Design the plate that carries the motor and spur gears of a valve actuator. It lies on the housing's end face. Coordinates in mm start at the output axis, seen from the gear side.

- Motor, 2.9 kg, behind the plate at (88, 0): 28 mm pilot, four M4 threads on a 60 mm circle at 45°.
- Gear axles with 7 mm seats at (66.5, 0), (28, 0) and (−7.8, 14.1). The last two reach on into bores in the housing. The third carries up to 1 kN, and its gear meshes with one on the worm.
- Worm at (−50, 0), running in the housing. Its 32 mm bearing ends 0.2 mm below the face and must be held in against 2.6 kN. A 17 mm gear hub passes out there.
- Gears start 5.5 mm above the face, on 0.5 mm shims.
- Room: inside a 4 mm rim with outer corners (138, ±30), (127, ±45), (88, ±54), (65, ±54), (44, ±44), (−75, ±44), (−90, ±30), less 12.5 mm bosses at (125, ±39.5), (10, ±38), (−72, ±38).

Yearly need: 2,000.

All the gear centres but the worm's lie in this one plate, so their spacing doesn't depend on assembly. The last mesh joins a gear on the plate to one in the housing. The two axles that reach into the housing therefore also act as dowels, and their 7 mm bores need close positions.

The gears' height less the shims leaves 5 mm for the plate. It is laser-cut from S235, its fitted bores are finished on a mill, and it is zinc plated.

The hole at the worm is 26 mm. The plate covers the bearing's outer ring by 3 mm all round and clears the gear hub by 4.5 mm. Six M4 screws hold the plate, four of them round this hole in pairs 56 mm apart. Taken as a beam, the plate sees 2.6 kN × 56 / 4 = 36 N m on a section 52 mm wide beside the hole. That is about 170 MPa, against a yield of 235 MPa.

The outline stays over half a millimetre clear of rim and bosses.

The part in build123d (millimetres):

```python
"""Gear plate."""

from math import acos, cos, degrees, radians, sin
from build123d import *

NOSE_X = 138
RIM_H = 5
SKIN = 4
NOSE = [(NOSE_X, 30), (127, 45), (88, 54)]
GEAR_CASE = [*NOSE, (65, 54), (44, 44), (-75, 44), (-90, 30)]
GEAR_SCREWS = [(125, 39.5), (10, 38), (-72, 38), (-72, -38), (10, -38), (125, -39.5)]
MOTOR_X = 88
HAND_X = 28
WORM_X = -50
MOTOR_PCD = 60
MOTOR_PILOT = 28
AXLE_SEAT = 7
SPUR_M = 1
PINION_Z = 18
IDLER_Z = 25
HAND_Z = 52
FINAL_Z = 64
B6201 = (12, 32, 10)
PLATE_SCREWS = [(38, 33), (-22, 33), (-78, 25), (-78, -25), (-22, -33), (38, -33)]
CUT = Mode.SUBTRACT
DOWN = (Align.CENTER, Align.CENTER, Align.MAX)


def polar(r, angle):
    return r * cos(radians(angle)), r * sin(radians(angle))


def bolt_circle(d, n=4, first=45):
    return [polar(d / 2, first + 360 * k / n) for k in range(n)]


def mirrored(half):
    return [*half, *[(u, -v) for u, v in reversed(half)]]


def level(z, way=1):
    return Plane((0, 0, z), (1, 0, 0), (0, 0, way))


def holes(plane, places, d, depth):
    with Locations(plane), Locations(*places):
        Cylinder(d / 2, depth, align=DOWN, mode=CUT)


def gear_room(wall, boss):
    """What lies inside the gear case's wall and screw bosses."""
    with BuildSketch() as room:
        Polygon(*mirrored(GEAR_CASE), align=None)
        offset(amount=-wall, kind=Kind.INTERSECTION)
        with Locations(*GEAR_SCREWS):
            Circle(boss, mode=CUT)
        fillet(room.vertices(), 1)
    return room.sketch


def second_idler():
    near, far, span = SPUR_M * (HAND_Z + IDLER_Z) / 2, SPUR_M * (FINAL_Z + IDLER_Z) / 2, HAND_X - WORM_X
    u, v = polar(near, degrees(acos((near**2 + span**2 - far**2) / (2 * near * span))))
    return HAND_X - u, v


SHAFTS = [(MOTOR_X, 0), (MOTOR_X - SPUR_M * (PINION_Z + IDLER_Z) / 2, 0), (HAND_X, 0), second_idler(), (WORM_X, 0)]
MOTOR_SCREWS = [(MOTOR_X + u, v) for u, v in bolt_circle(MOTOR_PCD)]

with BuildPart() as plate:
    extrude(gear_room(SKIN + 0.8, 7), RIM_H)
    holes(level(RIM_H), PLATE_SCREWS + MOTOR_SCREWS, 4.5, RIM_H)
    holes(level(RIM_H), SHAFTS[1:4], AXLE_SEAT, RIM_H)
    holes(level(RIM_H), SHAFTS[:1], MOTOR_PILOT, RIM_H)
    holes(level(RIM_H), SHAFTS[4:], B6201[1] - 6, RIM_H)

result = plate.part
```
